We need the end wall that closes the load end of a folded steel box made of 1.5 mm sheet. The box's end is 250 mm wide and 178.5 mm deep, with flanges turned inward to take the wall.

Measure x from the box's back face and z from its middle. 4 mm rivets join wall and flanges at x 41 and 137, z ±114, and at x 9, z ±65. The cover's hinge lies on the outside, with M4 screws at x 134, z -80, 0 and 80. They are driven last, when nobody can reach inside. A hanger clamp is held by one M5 screw at x 85, z -67, also driven from outside. An M5 earth stud stands inward at x 146, z 45.

Worst load: 300 N on the clamp, 20 mm off the wall. Dry indoor air. 3,000 a year.

The box already has the flanges, so this wall can stay a flat plate of 250 x 178.5 mm. It is laser cut from S235 and needs no bends. It is powder coated together with the box.

The clamp load acts 20 mm off the face and bends the wall with 300 x 20 = 6 Nm, and the hinge pulls on it too. I make it 2.28 mm thick instead of the box's 1.52 mm, which gives 3.4 times the bending stiffness.

Screws driven from outside need threads that stay put. The holes are therefore sized for clinch nuts: 5.4 mm for the three M4 hinge screws and 6.4 mm for the M5 clamp screw. The earth stud is clinched into a 5 mm hole. Six 4.2 mm holes take the rivets, and the corners are rounded to 2 mm.

CAD program (build123d, mm):

```python
"""Load wall."""

from build123d import *

MEDIUM = 2.28
RIVET_HOLE = 4.2
CLINCH = {4: 5.4, 5: 6.4}
DEPTH = 178.5
TOP = 125
WALL_RIVETS = [(x, side * z) for x, z in ((41, 114), (137, 114), (9, 65)) for side in (1, -1)]
HINGE_SCREWS = [(134, z) for z in (-80, 0, 80)]
WALL_STUD = (146, 45)
LINE_CLAMP = (105, -67)
LOAD_CLAMP = (85, LINE_CLAMP[1])
CUT = Mode.SUBTRACT


def outline(points, corner=0):
    with BuildSketch() as shape:
        with BuildLine():
            Polyline(points, close=True)
        make_face()
        if corner:
            fillet(shape.vertices(), corner)
    return shape.sketch


def panel(x0, x1, y0, y1, corner=0):
    return outline([(x0, y0), (x1, y0), (x1, y1), (x0, y1)], corner)


def circles(places, d):
    with BuildSketch() as shape:
        with Locations(*places):
            Circle(d / 2)
    return shape.sketch


def end_wall(thickness, clamp, *holes):
    with BuildPart() as wall:
        with BuildSketch(Plane.XZ):
            add(panel(0, DEPTH, -TOP, TOP, 2))
            add([circles(WALL_RIVETS, RIVET_HOLE), circles([clamp], CLINCH[5]), *holes], mode=CUT)
        extrude(amount=-thickness)
    return wall.part


result = end_wall(MEDIUM, LOAD_CLAMP, circles(HINGE_SCREWS, CLINCH[4]), circles([WALL_STUD], 5))
```
